On the outside of each elbow of our toy robot there is an open core hole, right on the joint's axis. Cover it with something that looks like a suit joint.

The hole is 5.7 mm across at its mouth, narrows to 5.55 mm and is 6.5 mm deep. It opens in a flat round seat, 22.3 mm across, on the forearm, whose rounded end reaches 12 mm beyond the axis. The seat stands proud of the forearm's skin: by 0.1 mm toward the hand, 0.8 mm toward the elbow's end and nearly 2 mm at the sides, where the skin curves away. The cover stays still on the forearm while the upper arm turns behind it, so it touches nothing else.

There is no working load, but children of six and up will pick at the edge with their nails, and it must not come off. It is a different colour from the white arm. Two per robot make 200,000 a year. Indoor use.

The cover is a 24 mm disc, level with the forearm's rounded end. Its rim overhangs the seat by less than 1 mm and hides the seat's edge. It is moulded in coloured ABS, which needs no paint and can be cemented to an ABS arm.

A peg on the back holds it: 5.5 to 5.6 mm thick and 3.5 mm long, about 0.1 mm under the hole, which is room for cement. It has a chamfered tip to find the hole, and it is hollow, with a wall of about 1.2 mm, to keep the face above it from sinking.

Behind the face, the disc is hollowed between a 1.6 mm rim and a ring round the peg. Both rest on the seat and keep the disc square. But the ring is joined to the peg and makes the hub 3.2 mm thick there, against 2.1 to 2.3 mm beside it, so the face can still sink over it. Leave the ring out before the mould is cut: the peg's wall is then about half as thick as the face, and the rim alone keeps the disc square. The front steps down by about 0.7 mm in a ring between hub and rim, for the look of a joint. The rim's outer edge has a 1.6 mm radius, which gives a nail little to catch from the front. A nail can still get under the overhang, as the seat stands proud, so the cement has to hold. If a child prises there with 50 N, the disc tips over the far edge of the seat, 23 mm from the nail and 11 mm from the peg, and pulls the peg with about 105 N. On the peg's 54 mm² of cemented side that is 2 N/mm²; a sound cemented joint in ABS bears about 5 N/mm².

The part in FreeCAD (millimetres):

```python
"""Elbow disc."""

import math

import FreeCAD as App
import Part
from FreeCAD import Vector

WELL_BORE = 5.6
ELBOW_DISC_D = 24
d = ELBOW_DISC_D
high = 2.8

r, spigot = d / 2, WELL_BORE / 2 - 0.05
points = [(r - 1.6, high), (0.74 * r, high + 0.2), (0.7 * r, high - 0.5), (0.5 * r, high - 0.5), (0.45 * r, high + 0.3), (0, high + 0.6),
          (0, high - 1.5), (spigot - 1.2, high - 1.5), (spigot - 1.1, -3.5), (spigot - 0.3, -3.5), (spigot, -3.1), (spigot + 0.05, 0),
          (spigot + 1.5, 0), (spigot + 1.6, high - 2), (r - 1.7, high - 2), (r - 1.6, 0), (r, 0), (r - 0.1, high - 1.5)]
points = [Vector(x, 0, z) for x, z in points]
outline = Part.makePolygon(points)

# Rounded rim, radius 1.6, bulging outwards
start, end = points[-1], points[0]
sagitta = 1.6 - math.sqrt(1.6**2 - (end.distanceToPoint(start) / 2) ** 2)
middle = (start + end) * 0.5 + Vector(1, 0, 1).normalize() * sagitta
rim = Part.Arc(start, middle, end).toShape()

profile = Part.Face(Part.Wire(outline.Edges + [rim]))
cap = profile.revolve(Vector(0, 0, 0), Vector(0, 0, 1), 360)

result = cap
Part.show(result)
```
